- Closes the cable side of a robot's upper arm against coolant and hosing. It comes off for service.
- Datum: shoulder axis at the arm's middle plane, with x outward, y to the rear and z up the arm.
- Seat: flat face at x = 104. Its outline is the hull of three arcs: R67 about (0, 440), R28 about (3, 260) and R30 about (41, 262).
- Eight M4 threads, 9 mm deep, at (y, z): (−43, 483), (−51.5, 393), (−35, 323), (−14, 245), (62, 250), (63.5, 323), (62, 393), (43, 483).
- Gasket 1 mm thick, squeezed to 0.8.
- Behind it a moving cable bundle bows out to x = 115, between z = 335 and 395.
- Nothing may stand beyond x = 150.
- Carries no joint load, but gets knocked. 1,200 a year.

This is a shallow tray with a curved outside. At 1,200 a year a sand casting in A356 needs only a simple pattern that parts at the rim. Only the joint face and screw places are milled, then it is painted.

The outer face stands at x = 128 with a 4 mm wall, so the moving bundle has 9 mm before it touches. The side walls are about 5 mm thick and lean 2°, so the pattern draws. Below z = 285 the face slopes in by 16°, and a 14 mm round runs along the outer edge.

The screws are at most 92 mm apart, which keeps the soft gasket pressed between them. Each goes through a solid boss. Scallops 8 mm wide, open to the rim, sink the heads to x = 112. That leaves 7 mm of metal under each head, and an M4×16 reaches 8 mm into the arm.

CAD program (FreeCAD, mm):

```python
"""Arm cover."""

import math

import FreeCAD as App
import Part
from FreeCAD import Vector

UPPER_ARM = 440
AXIS_3 = (0, UPPER_ARM)
GASKET_GAP = 0.8
CLEAR = {3: 3.4, 4: 4.5, 5: 5.5, 6: 6.6, 8: 9, 10: 11}
CHEEK_X = 104
ARM_COVER_X = 128
ARM_COVER_EDGE = 14
ARM_COVER_BEVEL, ARM_COVER_KNEE = 16, 285  # the face slopes in below this height
CHEEK_SIDE = ((*AXIS_3, 67), (3, 260, 28), (41, 262, 30))
ARM_COVER_SPOTS = ((-43, 483), (-51.5, 393), (-35, 323), (-14, 245), (62, 250), (63.5, 323), (62, 393), (43, 483))
SCREW_HEAD = CHEEK_X + 8


def outline(x, corners, inset=0):
    """The wire of straight lines that touch the round corners (y, z, radius), listed anticlockwise."""
    rounds = [(Vector(x, y, z), r - inset) for y, z, r in corners]
    pairs = list(zip(rounds, rounds[1:] + rounds[:1]))
    normals = [math.atan2((b - a).z, (b - a).y) - math.acos((ra - rb) / (b - a).Length) for (a, ra), (b, rb) in pairs]

    def on(corner, angle):
        return corner[0] + Vector(0, math.cos(angle), math.sin(angle)) * corner[1]

    edges = []
    for k, (corner, following) in enumerate(pairs):
        turn = (normals[k] - normals[k - 1]) % math.tau
        edges.append(Part.Arc(*(on(corner, normals[k - 1] + turn * f) for f in (0, 0.5, 1))).toShape())
        edges.append(Part.LineSegment(on(corner, normals[k]), on(following, normals[k])).toShape())
    return Part.Wire(edges)


def arm_cover_form(inset, top):
    """Flat, then sloping in toward the lower end, with round edges."""
    start, end = CHEEK_X - 20, top + 1
    draft = math.tan(math.radians(2))
    pad = Part.makeLoft([outline(x, CHEEK_SIDE, inset + (x - CHEEK_X) * draft) for x in (start, end)], True, True)

    # side profile, with a radius of 100 at the knee
    knee, bevel, r = ARM_COVER_KNEE, math.radians(ARM_COVER_BEVEL), 100
    centre = Vector(top - r, -100, knee + r * math.tan(bevel / 2))
    upper, middle, lower = (centre + Vector(math.cos(a), 0, -math.sin(a)) * r for a in (0, bevel / 2, bevel))
    lines = Part.makePolygon([
        upper,
        Vector(top, -100, 600),
        Vector(0, -100, 600),
        Vector(0, -100, knee - 70),
        Vector(top - 70 * math.tan(bevel), -100, knee - 70),
        lower,
    ])
    profile = Part.Wire(lines.Edges + [Part.Arc(lower, middle, upper).toShape()])
    body = Part.Face(profile).extrude(Vector(0, 200, 0))

    form = pad.common(body).Solids[0]
    seam = []
    for edge in form.Edges:
        spot = Part.Vertex(edge.valueAt((edge.FirstParameter + edge.LastParameter) / 2))
        if all(spot.distToShape(shape.Shells[0])[0] < 0.01 for shape in (pad, body)):
            seam.append(edge)
    return form.makeFillet(ARM_COVER_EDGE + top - ARM_COVER_X, seam)


# each screw scallop runs from its screw out to the rim
rim = outline(0, CHEEK_SIDE, -1)
scallops = []
for y, z in ARM_COVER_SPOTS:
    nearest = rim.distToShape(Part.Vertex(0, y, z))[1][0][0]
    scallops.append(((y, z), (round(nearest.y, 1), round(nearest.z, 1))))

# screw bosses, with their seams turned into the wall
length = ARM_COVER_X - (CHEEK_X - 3)
bosses = []
for (y, z), (rim_y, rim_z) in scallops:
    boss = Part.makeCone(8, 8 - length * math.tan(math.radians(3)), length)
    outward = Vector(0, rim_y - y, rim_z - z).normalize()
    down = Vector(-1, 0, 0)
    boss.Placement = App.Placement(Vector(ARM_COVER_X, y, z), App.Rotation(outward, down.cross(outward), down, "ZXY"))
    bosses.append(boss)

# joint face
joint = CHEEK_X + GASKET_GAP
skin = arm_cover_form(0, ARM_COVER_X).common(Part.makeBox(100, 200, 400, Vector(joint, -100, 200)))
room = arm_cover_form(5, ARM_COVER_X - 4).cut(bosses)
cover = skin.cut(room)

# screws
cuts = [Part.makeCylinder(CLEAR[4] / 2, SCREW_HEAD + 1 - (joint - 1), Vector(joint - 1, y, z), Vector(1, 0, 0))
        for y, z in ARM_COVER_SPOTS]
cover = cover.cut(cuts)

# screw scallops
slots = [Part.Face(outline(SCREW_HEAD, tuple((*spot, 4) for spot in ends))).extrude(Vector(ARM_COVER_X + 1 - SCREW_HEAD, 0, 0))
         for ends in scallops]
cover = cover.cut(slots)

result = cover
Part.show(result)
```
